Each drive in a laboratory tester is unplugged from above when it is exchanged. The part holds its eight-way socket on the drive plate's back.

Datum: x = 0 on the plate's back, z = 0 under the socket's flange, y = 0 on the socket's middle.

- Socket: body 10 mm (x) by 18 mm (y), 22 mm deep below its flange, centred at x = 19. The flange is 13 x 21 mm. Latches on its two short sides snap under a panel 1.5 mm thick.
- Plate: M3 threads at y = ±13, z = -18. Their screws must be reachable with the socket fitted.
- A hand pushes or pulls the plug with about 50 N.
- Wires leave the socket downward.
- Dry interior. Yearly need: 600.

The socket's latches want a 1.5 mm panel, so the bracket is a plain angle in 1.52 mm galvanised DX51D, laser cut with one bend and a 2 mm inside radius. No further coating is needed indoors.

The level leg reaches 33 mm from the plate and is 38 mm wide. Its 10.4 x 18.4 mm opening leaves the socket 0.2 mm a side, and the socket's flange rests on the metal all round.

The other leg runs 26 mm down the plate, beside the socket's body, and leaves the space under the socket free for its wires. Its 3.4 mm holes lie 13 mm to each side of the middle. A screw head there just clears the 18 mm body, so both screws can be driven past the fitted socket.

Pulling the plug with 50 N at 19 mm bends the angle with 950 N mm, about 80 MPa across the screw holes. Mild steel bears that without a rib.

CAD program (FreeCAD, mm):

```python
"""Plug bracket. Its foot lies on x = 0, the socket's flange on z = 0."""

import math

import FreeCAD as App
import Part
from FreeCAD import Vector

BRACKET_R = 2
LINK = (10, 18, 22)
LINK_AT = (19, 58, 80)
LINK_BRACKET, LINK_BRACKET_T, LINK_SCREWS = (33, 38, 26), 1.52, [(-13, -18), (13, -18)]
CLEAR = {2: 2.4, 3: 3.4, 4: 4.5, 5: 5.5}
X, Y = Vector(1, 0, 0), Vector(0, 1, 0)


def folded(reach, foot, y, t, r):
    """The section of a bent sheet, drawn at y; r is the inside radius."""
    bend = r + t
    mid_out, mid_in = bend - bend * math.sqrt(0.5), bend - r * math.sqrt(0.5)
    outer = Part.Arc(Vector(bend, y, 0), Vector(mid_out, y, -mid_out), Vector(0, y, -bend))
    inner = Part.Arc(Vector(t, y, -bend), Vector(mid_in, y, -mid_in), Vector(bend, y, -t))
    edges = [
        Part.LineSegment(Vector(reach, y, 0), Vector(bend, y, 0)),
        outer,
        Part.LineSegment(Vector(0, y, -bend), Vector(0, y, -foot)),
        Part.LineSegment(Vector(0, y, -foot), Vector(t, y, -foot)),
        Part.LineSegment(Vector(t, y, -foot), Vector(t, y, -bend)),
        inner,
        Part.LineSegment(Vector(bend, y, -t), Vector(reach, y, -t)),
        Part.LineSegment(Vector(reach, y, -t), Vector(reach, y, 0)),
    ]
    return Part.Face(Part.Wire([edge.toShape() for edge in edges]))


reach, wide, foot = LINK_BRACKET
bracket = folded(reach, foot, -wide / 2, LINK_BRACKET_T, BRACKET_R).extrude(Y * wide)

length, width = LINK[0] + 0.4, LINK[1] + 0.4
corner = Vector(LINK_AT[0] - length / 2, -width / 2, -LINK_BRACKET_T)
bracket = bracket.cut(Part.makeBox(length, width, LINK_BRACKET_T, corner))

for y, z in LINK_SCREWS:
    bracket = bracket.cut(Part.makeCylinder(CLEAR[3] / 2, LINK_BRACKET_T, Vector(0, y, z), X))

result = bracket
Part.show(result)
```
